- Covers a battery opening in a robot's 3 mm deck, and keeps the battery on its plug in a crash.
- Opening: 73 x 128 mm. Datum: its centre, and the deck's top.
- Two M4 nuts in the deck, 73 mm either side of the centre along the opening's length.
- The battery carrier's handle, 14 mm wide and 123 mm long, runs lengthwise. Its middle lies 7 mm off centre, toward the robot's outside, and its top is 3.5 mm above the deck.
- The plug below engages by 7 mm and must not work loose.
- The battery weighs 1.25 kg; allow for a 10 g shock, 125 N upward.
- Opened before every match with a hand tool. Ten a year.

The handle stands above the deck, so a flat lid won't do; it has to be a shallow hood. At ten a year, sintered nylon gives a hollow shape with thick and thin places and needs no mould.

The hood is 86 x 164 mm, so it overlaps the opening by 6.5 mm at the sides and 18 mm at the ends. Its shell is 2 mm thick, and its roof slopes from 16 mm to 7 mm toward the outside. The ends are solid, which gives the screws firm ground: the heads sink into 9 mm bores and bear on 4 mm of nylon.

Two ribs, 40 mm either side of the centre, reach down to 4 mm above the deck. That is 0.5 mm over the handle. The battery lifts freely by that much, and the plug then keeps 6.5 of its 7 mm. The ribs hang from the roof 24 mm from the solid ends, so the shock has a short way to the screws.

The roof gives under the shock, though. Each rib takes 62.5 N, with its middle 26 mm from the solid end. A 2 mm roof of sintered nylon (1700 MPa) has a plate stiffness of 1700 x 2³ / (12 x 0.84) = 1350 N mm. Taken as a plate clamped at that end, it bows by 62.5 x 26² / (4π x 1350) = 2.5 mm. So in a crash the battery lifts by about 3 mm, and the plug keeps about 4 of its 7 mm: it stays in. The roof's stress at the solid end is about 6 x 62.5 / (π x 2²) = 30 MPa, and the nylon bears some 45 MPa.

The model, in build123d:

```python
"""Battery hatch. A shallow hood over a battery opening, lowest toward the robot's outside (+X). Two ribs keep the battery carrier down on its plug."""

from build123d import *

HANDS = (1, -1)
CLEAR = {3: 3.4, 4: 4.5, 5: 5.5, 6: 6.6}  # ISO 273 medium
PACK_SCREW = 40
FOOT_T = 4
HANDLE = (14, 12)
HATCH = (86, 164)
HATCH_IN = 7
HATCH_HIGH = 16
HATCH_LOW = 7
HATCH_WALL = 2
HATCH_SCREW = 73
UP = (Align.CENTER, Align.CENTER, Align.MIN)
DOWN = (Align.CENTER, Align.CENTER, Align.MAX)


def corners(x, y):
    return [(-x, -y), (x, -y), (x, y), (-x, y)]


def outline(points, radius=0, on=Plane.XY):
    with BuildSketch(on) as sketch:
        shape = Polygon(*points, align=None)
        if radius:
            fillet(shape.vertices(), radius)
    return sketch.sketch


def drill(places, d, depth):
    """Holes that go down -Z from each place."""
    with Locations(*places):
        Cylinder(d / 2, depth, align=DOWN, mode=Mode.SUBTRACT)


def slab(sketch, height, mode=Mode.ADD, way=(0, 0, 1)):
    extrude(sketch, height, dir=way, mode=mode)


x, y = HATCH[0] / 2, HATCH[1] / 2
with BuildPart() as part:
    for wall, mode in ((0, Mode.ADD), (HATCH_WALL, Mode.SUBTRACT)):
        with BuildPart(mode=mode):
            slab(outline(corners(x - wall, y - 14 - wall if wall else y), 10 - wall), HATCH_HIGH)
            extrude(outline([(-x, HATCH_HIGH - wall), (x, HATCH_LOW - wall), (x, 30), (-x, 30)], on=Plane.XZ), y, both=True, mode=Mode.SUBTRACT)
    with Locations(*((HATCH_IN, h * PACK_SCREW, FOOT_T) for h in HANDS)):
        Box(HANDLE[0], 2 * HATCH_WALL, HATCH_LOW + 2.5 - FOOT_T, align=UP)
    drill([Pos(0, h * HATCH_SCREW, HATCH_HIGH) for h in HANDS], 9, HATCH_HIGH - FOOT_T)
    drill([Pos(0, h * HATCH_SCREW, FOOT_T) for h in HANDS], CLEAR[4], FOOT_T)

result = part.part
```
